Along the front of a jig grinder's table runs a window, through which the operator looks down on a rule and its pointer while grit stays out. Design its frame. Distances are outward from the table's front face, and down from its top.
- The table is 483 mm long; its front face is free from 0 to 60 mm down.
- Glass pane: 461 x 61 x 3 mm, its corners rounded to 3 mm, held down by a thin sheet bezel, and facing somewhat toward the operator.
- Rule: 479 x 22 x 0.9 mm, fixed under the frame, 45 mm down; its lines are on the edge 41 mm out, over 417 mm of length.
- A cloth apron hangs from the frame's front. It must clear the pointer's bracket, which reaches 63 mm out.
- A hand may rest on the front edge with 100 N.
- Frame and table travel together.
- Quantity: 120 a year.

The frame reaches 84 mm out, so the apron hangs 21 mm clear of the pointer's bracket. Its top falls 11° toward the operator, which turns the glass to the eye.

It is sand-cast in aluminium A356, light for a part that travels with the table. The casting gives the sloped top, the opening and the mounting leg in one piece; it is then milled all round and polished.

The opening is 453 x 51 mm, so the rule's 417 mm of lines stay in view. A rebate 3 mm deep sets the pane flush with the top, with 1 mm of room round it for sealant and a ledge of about 4 mm under its edge. The 15 mm end bars take the rule's screws outside the view.

A leg 8 mm thick reaches down to 60 mm and is held by three M5 screws 8 mm above its lower edge. A resting hand pulls them with 100 x 84 / 8 = 1,050 N. At one end of the frame it bears mostly on the nearest screw, with at most 1,050 / 14.2 = 74 MPa; a screw of class 8.8 yields at 640 MPa.

The model, in build123d:

```python
"""Window frame. Origin: the middle of the table's top, 127 mm behind its front face; z is up, and -y points to the operator."""

import math
from typing import NamedTuple
from build123d import *

X, Y, Z = Vector(1, 0, 0), Vector(0, 1, 0), Vector(0, 0, 1)
ADD = Mode.ADD
CUT = Mode.SUBTRACT
CLOTH, DRAFT = 1.0, 1.2  # coated fabric; sand castings, degrees
TABLE_L = 483
TABLE_W = 254
WINDOW_DEPTH, WINDOW_DROP, WINDOW_SLOPE, WINDOW_SILL, WINDOW_LEG, PANE_Y, PANE_SEAT = 84, 14, 11, -45, (8, -60), (-73, -12), 3
BEZEL_T, BEZEL_DEPTH = 1.52, 85
RULE_Y = (-168, -146)  # the reference rule under the window
WINDOW_TOP = Pos(0, -TABLE_W / 2, -WINDOW_DROP) * Rot(WINDOW_SLOPE, 0, 0)
HERE = Location()


def tan(a):
    return math.tan(math.radians(a))


def grid(xs, ys, zs):
    return [Vector(x, y, z) for x in xs for y in ys for z in zs]


def both(a):
    return (-a, a)


def along(at, way):
    """A place whose z points that way."""
    return Location(Plane(origin=at, z_dir=way))


class Screws(NamedTuple):
    """A set of like screws: where their heads bear (z out of the work), what they clamp, and how deep the heads are sunk."""
    standard: str
    d: float
    length: float
    seats: list
    grip: float
    sunk: float = 0


def seats(points, out):
    return [along(p, out) for p in points]


CAP = "ISO4762"
PAN = "ISO7045"
HEADS = {CAP: {3: 5.5, 4: 7, 5: 8.5, 6: 10, 8: 13, 10: 16, 12: 18, 16: 24}, PAN: {2: 4, 3: 5.6, 4: 8, 5: 9.5}}
PITCHES = {2: 0.4, 3: 0.5, 4: 0.7, 5: 0.8, 6: 1, 8: 1.25, 10: 1.5, 12: 1.75, 16: 2, 20: 2.5}
CLEARANCE = {2: 2.4, 3: 3.4, 4: 4.5, 5: 5.5, 6: 6.6, 8: 9, 10: 11, 12: 13.5, 16: 17.5}
SIGN_T = 0.91
WINDOW_SCREWS = Screws(CAP, 5, 16, seats(grid((-170, 0, 170), [-TABLE_W / 2 - 8], [-52]), -Y), 8)
BEZEL_SCREWS = Screws(PAN, 3, 6, seats([*grid(both(75), (-6, 6 - BEZEL_DEPTH), [BEZEL_T]), *grid(both(TABLE_L / 2 - 5.5), [-BEZEL_DEPTH / 2], [BEZEL_T])], Z), BEZEL_T)
APRON_SCREWS = Screws(PAN, 4, 10, seats(grid(range(-232, 233, 116), [-TABLE_W / 2 - WINDOW_DEPTH - CLOTH - 1.9], [-38]), -Y), CLOTH + 1.9)
RULE_SCREWS = Screws(PAN, 3, 8, seats(grid(both(TABLE_L / 2 - 8), [sum(RULE_Y) / 2], [WINDOW_SILL - SIGN_T]), -Z), SIGN_T)


def outline(points):
    """A sketch through corners (u, v) or (u, v, radius); a negative radius is a chamfer."""
    with BuildSketch() as sketch:
        Polygon(*[p[:2] for p in points], align=None)
        for u, v, r in (p for p in points if len(p) > 2 and p[2]):
            (fillet if r > 0 else chamfer)(sketch.vertices().sort_by_distance((u, v, 0))[0], abs(r))
    return sketch.sketch


def oblong(us, vs, r=0):
    return [(us[0], vs[0], r), (us[1], vs[0], r), (us[1], vs[1], r), (us[0], vs[1], r)]


def across(axis, at):
    return Pos(axis * at) * Location(Plane.YZ if axis is X else Plane.XZ if axis is Y else Plane.XY)


def prism(points, axis, span, mode=ADD):
    """An outline extruded along X (corners y, z), Y (x, z) or Z (x, y)."""
    return extrude(across(axis, min(span)) * outline(points), abs(span[1] - span[0]), dir=axis, mode=mode)


def counterbore_d(screws):
    return HEADS[screws.standard][screws.d] + 1


def clearance(screws, *places):
    """Through holes and counterbores of a set of screws."""
    planes = [Plane(place * seat) for place in places or [HERE] for seat in screws.seats]
    add([Solid.make_cylinder(CLEARANCE[screws.d] / 2, screws.grip + 1, p.offset(-screws.grip - 0.5)) for p in planes], mode=CUT)
    if screws.sunk:
        add([Solid.make_cylinder(counterbore_d(screws) / 2, screws.sunk, p) for p in planes], mode=CUT)


def drafted(points, axis, parting, *ends, mode=ADD, draft=DRAFT, edge=0):
    """An outline at the parting that narrows toward each end, where its edge may be rounded."""
    face = (across(axis, parting) * outline(points)).face()
    with BuildPart() as part:
        for end in ends:
            way = axis * math.copysign(1, end - parting)
            extrude(face if face.normal_at().dot(way) > 0 else -face, abs(end - parting), dir=way, taper=draft)
            if edge:
                fillet(part.faces().sort_by(Axis((0, 0, 0), way))[-1].edges(), edge)
    add(part.part, mode=mode)


def tapped(screws, *places):
    depth = screws.length + 3.5 * PITCHES[screws.d]
    add([Solid.make_cylinder(screws.d / 2, depth, Plane(place * seat).offset(-depth)) for place in places or [HERE] for seat in screws.seats], mode=CUT)


def window_opening():
    with BuildPart() as opening:
        drafted(oblong(both(TABLE_L / 2 - 15), (-TABLE_W / 2 - WINDOW_DEPTH + 17, -TABLE_W / 2 - 16), 5), Z, 5 - WINDOW_DROP, WINDOW_LEG[1], draft=2)
    return opening.part


def pane_outline(room):
    return oblong(both(TABLE_L / 2 - 11 + room), (PANE_Y[0] - room, PANE_Y[1] + room), 3 + room)


back, front, (leg, foot) = -TABLE_W / 2, -TABLE_W / 2 - WINDOW_DEPTH, WINDOW_LEG
low = -WINDOW_DROP - WINDOW_DEPTH * tan(WINDOW_SLOPE)
with BuildPart() as part:
    prism([(back, -WINDOW_DROP), (front, low), (front, WINDOW_SILL), (back - leg, WINDOW_SILL), (back - leg, foot), (back, foot)], X, both(TABLE_L / 2))
    add(window_opening(), mode=CUT)
    extrude(WINDOW_TOP * outline(pane_outline(1)), -PANE_SEAT, mode=CUT)
    clearance(WINDOW_SCREWS)
    tapped(BEZEL_SCREWS, WINDOW_TOP)
    tapped(APRON_SCREWS)
    tapped(RULE_SCREWS)

result = part.part
```
